The canopy of a camera drone is a skin of ABS sheet 0.45 mm thick, held down by magnets that take about 15 N to break. Its tail edge alone is too soft to lift by. Design the piece inside the tail that a fingertip pulls on.

Take the inside of the canopy's tail tip as the datum, on the centre line and level with the deck. The inside outline is 20 mm to each side at 6 mm ahead of the tip and 37 mm at 28 mm ahead, in a smooth curve. The finger comes from behind into a notch in the deck, 24 mm wide, which reaches 13 mm ahead of the tip. The piece must not stand below deck level. Outdoor use, 0 to 40 °C; 10,000 a year.

A flat plate across the tail is enough: the finger pushes up under it and the load goes into the canopy's wall along the whole curve. I cut it from 1.5 mm ABS sheet on a steel-rule die, since the outline is all the shape it has.

The plate is 16 mm long from front edge to tip, so it covers the 13 mm of notch under the canopy with 3 mm to spare. The curved edge follows the inside of the canopy and is glued there. It's about 69 mm long, so at 1.5 mm thick the joint has some 100 mm² and sees 0.15 MPa under 15 N. ABS bonds well to a canopy of ABS sheet. The two front corners are rounded to 1 mm.

CAD program (build123d, mm):

```python
"""Canopy grip. It fills the canopy's tail, over the notch, and is what the finger lifts.

The origin is at the middle of the front edge, on the underside, which lies at deck level. Y runs aft, and the plate's tip is at y = 16.
"""

from build123d import *

GLUE = 0.1
CANOPY = [(0, 42), (14, 45), (28, 55), (42, 75), (53, 103), (61, 136), (64, 172), (63, 207), (58, 255), (50, 295), (37, 330), (20, 352), (0, 358)]
CANOPY_WALL = 0.45
SKIRT_FLARE = 0.6
GRIP_L = 16
MAGNET_X = 39
BAR_T = 1.5
UP = (0, 0, 1)


def symmetric(half):
    return [*half, *((-x, y) for x, y in half[::-1] if x)]


def canopy_plan(z, grow=0):
    half, middle = max(x for x, _ in CANOPY), (CANOPY[0][1] + CANOPY[-1][1]) / 2
    ring = symmetric(CANOPY[::-1])
    points = [Vector(x * (1 + grow / half), y + grow * (y - middle) / (middle - CANOPY[0][1]), z) for x, y in ring]
    return Face(Wire([Edge.make_spline(points, periodic=True)]))


with BuildPart() as grip:
    with BuildSketch() as plan:
        Rectangle(4 * MAGNET_X, 2 * GRIP_L, align=(Align.CENTER, Align.MIN))
        add(canopy_plan(0, SKIRT_FLARE - CANOPY_WALL - 1.5 * GLUE).moved(Pos(0, GRIP_L - CANOPY[-1][1], 0)), mode=Mode.INTERSECT)
        fillet(plan.vertices().group_by(Axis.Y)[0], 1)
    extrude(amount=BAR_T, dir=UP)

result = grip.part
```
